A spraying drone's frame has a hollow cross beam at each end, split level; this is the beam's lower half, 2,000 a year, the same part front and rear. Measured from the craft's centre at the split, it must hold two 40 mm arm roots at 45 degrees to either side, rising 2 degrees through the split at 170 mm, straight from 145 to 193 mm out, each with an upright 6.1 mm hole, square to its axis, at 170 mm; two rails 24 wide and 45 high at x = ±104, taking M4 screws at y = 38, 52 and 66; and M4 through bolts 158.5 and 181 mm along each arm, 26 mm to either side, and at (±66, 134) and (±20, 110). Leg sockets and a deck bolt flat against it 25 mm below the split, the deck with two clinch nuts, 7.9 mm across, that stand up 2 mm at (±76.5, 102.5), cables pass 32 mm grommets at (±43, 122), a tank 168 mm wide, its corners rounded to 45 mm, reaches y = 96 between the rails, and each rotor lifts 139 N at 750 mm in chemical spray.

Thrust decides the sockets: 139 N x 0.58 m is 81 N m about the seat's middle, and over a seat 45 mm long that means at least 1.8 kN at its ends. Glass-filled nylon stands the spray, and at 2,000 a year one mould pays for a shell with all its ribs.

Walls are 2.5 mm. Four ribs, 2.4 mm thick at their foot, cross each socket as saddles for the root, and bolt posts, 10.5 mm across at theirs, stand beside them. Round the sockets the rim stays 0.3 mm below the split, so the bolts squeeze the root before the halves can touch. A 6 mm peg enters each root's hole and sets its roll.

The rail screws pass 7 mm holes, which leave room for metal sleeves, because bare nylon would creep under the heads. The tank opening has 50 mm corners and clears the tank by 4 mm. One degree of draft on walls and posts, and 0.7 on ribs and in the bolt holes, lets the part leave the mould.

CAD program (build123d, mm):

```python
"""Lower yoke."""

from math import cos, radians, sin, sqrt, tan
from build123d import *

CLEAR = {2.5: 2.9, 3: 3.4, 4: 4.5, 5: 5.5}
YOKE_H, YOKE_WALL, YOKE_DRAFT = 25, 2.5, 1
WELL_X, WELL_Y, WELL_R = 88, 100, 50  # opening for the tank
SIDE_X, BEAM_Y, YOKE_END = 120, 144, 28
SOCKET_END, SOCKET_HALF = 192, 33
SEAT_START, SEAT_R = 147, 170  # the hinge root's seat, along the arm
SOCKET_BOLT_RS, SOCKET_BOLT_S = (158.5, 181), 26
SEAM_GAP, SEAM_GAP_START = 0.3, 128  # each half stands off the seam round a socket, so that its bolts squeeze the hinge root
BEAM_BOLTS = [(-66, 134), (-20, 110), (20, 110), (66, 134)]
ROOF_HOLE, ROOF_HOLE_D = (0, 126), 22
FLOOR_HOLES, FLOOR_HOLE_D = [(-43, 122), (43, 122)], 32
ROOT_PEG_D = 6
RAIL_X = 104
RAIL_W = 24
RAIL_SCREWS = (38, 52, 66)
LIMITER_D = 7
DIHEDRAL = 2
HINGE_R = 208
SPIGOT_D = 40
PAN_HEELS = [(-76.5, -102.5), (76.5, -102.5)]
BASE = (Align.CENTER, Align.CENTER, Align.MIN)


def sind(angle):
    return sin(radians(angle))


def cosd(angle):
    return cos(radians(angle))


def tand(angle):
    return tan(radians(angle))


def diagonal(r, s):
    """A point r along the arm on the +x side and s to the side of it, toward the rail."""
    return ((r + s) * cosd(45), (r - s) * cosd(45))


def both_sides(points):
    """The right half of an outline, followed by its mirror image."""
    return [*points, *((-x, y) for x, y in reversed(points))]


SOCKET_BOLTS = [diagonal(r, s) for r in SOCKET_BOLT_RS for s in (SOCKET_BOLT_S, -SOCKET_BOLT_S)]


def level(z):
    return Plane.XY.offset(z)


def outline(points, radius=0, plane=Plane.XY):
    with BuildSketch(plane) as sketch:
        Polygon(*points, align=None)
        if radius:
            fillet(sketch.vertices(), radius)
    return sketch.sketch


def posts(spots, diameter, start, end, draft=0, mode=Mode.ADD):
    """Round bosses from one height to another, narrowing by their draft."""
    tip = diameter / 2 - abs(end - start) * tand(draft)
    with Locations(*[(x, y, min(start, end)) for x, y in spots]):
        if draft:
            Cone(*((diameter / 2, tip) if end > start else (tip, diameter / 2)), abs(end - start), align=BASE, mode=mode)
        else:
            Cylinder(diameter / 2, abs(end - start), align=BASE, mode=mode)


def holes(spots, diameter, start, end, draft=0):
    posts(spots, diameter, start, end, draft, Mode.SUBTRACT)


def yoke_plan(inset=0):
    corner = diagonal(SIDE_X * sqrt(2) - SOCKET_HALF, SOCKET_HALF)
    neck = diagonal(BEAM_Y * sqrt(2) - SOCKET_HALF, -SOCKET_HALF)
    with BuildSketch() as plan:
        Polygon(*both_sides([(WELL_X, WELL_Y), (WELL_X, YOKE_END), (SIDE_X, YOKE_END), corner,
                             diagonal(SOCKET_END, SOCKET_HALF), diagonal(SOCKET_END, -SOCKET_HALF), neck]), align=None)
        in_well = lambda v: abs(v.Y - WELL_Y) < 0.01
        fillet(plan.vertices().filter_by(lambda v: not in_well(v)), 4)
        fillet(plan.vertices().filter_by(in_well), WELL_R)
        if inset:
            offset(amount=-inset)
    return plan.sketch


def yoke_skin(way):
    with BuildPart() as skin:
        extrude(yoke_plan(), YOKE_H, taper=YOKE_DRAFT)
        fillet(skin.faces().sort_by(Axis.Z)[-1].edges(), 2)
        if way < 0:
            mirror(about=Plane.XY, mode=Mode.REPLACE)
    return skin.part


way = -1

roof = YOKE_H - YOKE_WALL
bolts = both_sides(SOCKET_BOLTS) + BEAM_BOLTS
reach = SOCKET_HALF - 1
with BuildPart() as part:
    add(yoke_skin(1))
    extrude(yoke_plan(YOKE_WALL), roof, taper=YOKE_DRAFT, mode=Mode.SUBTRACT)
    for side in (1, -1):
        for r in (SEAT_START, *(r - 1.2 for r in (SEAT_R, *SOCKET_BOLT_RS))):  # saddles of the hinge root
            rib = [diagonal(r, reach), diagonal(r + 2.4, reach), diagonal(r + 2.4, -reach), diagonal(r, -reach)]
            extrude(outline([(side * x, y) for x, y in rib], plane=level(roof)), -roof, taper=0.7)
    posts(bolts, 10.5, roof, 0, 1)
    holes(bolts, CLEAR[4] + 0.6, 0, YOKE_H, 0.7)
    holes([(side * RAIL_X, y) for side in (1, -1) for y in RAIL_SCREWS], LIMITER_D, roof, YOKE_H)
    for side in (1, -1):
        mouth = both_sides([(RAIL_W / 2 + 0.5, 0), (RAIL_W / 2 + 0.1, roof)])
        extrude(outline([(side * RAIL_X + x, z) for x, z in mouth], plane=Plane.XZ.offset(-YOKE_END)), 5, both=True, mode=Mode.SUBTRACT)
        gap = [diagonal(r, s * (SOCKET_HALF + 6)) for r, s in ((SEAM_GAP_START, 1), (HINGE_R, 1), (HINGE_R, -1), (SEAM_GAP_START, -1))]
        extrude(outline([(side * x, y) for x, y in gap]), SEAM_GAP, both=True, mode=Mode.SUBTRACT)
    if way > 0:
        holes([ROOF_HOLE], ROOF_HOLE_D, roof, YOKE_H)
    else:
        holes(FLOOR_HOLES, FLOOR_HOLE_D, roof, YOKE_H)
        holes([(x, -y) for x, y in PAN_HEELS], 9, roof, YOKE_H)  # room for the deck's clinch nuts, and drains at the rear
        mirror(about=Plane.XY, mode=Mode.REPLACE)
    for heading in (45, 135):
        seat = Rot(0, 0, heading) * Pos(SEAT_R, 0, 0) * Rot(0, 90 - DIHEDRAL, 0)
        with Locations(seat):
            Cylinder(SPIGOT_D / 2, 2 * (SEAT_R - SEAT_START) + 4, mode=Mode.SUBTRACT)
    peg = diagonal(SEAT_R - way * SPIGOT_D / 2 * sind(DIHEDRAL), 0)  # where the root's leaning hole comes out
    posts(both_sides([peg]), ROOT_PEG_D + 0.12, way * roof, way * (SPIGOT_D / 2 - 3), 1.5)

result = part.part
```
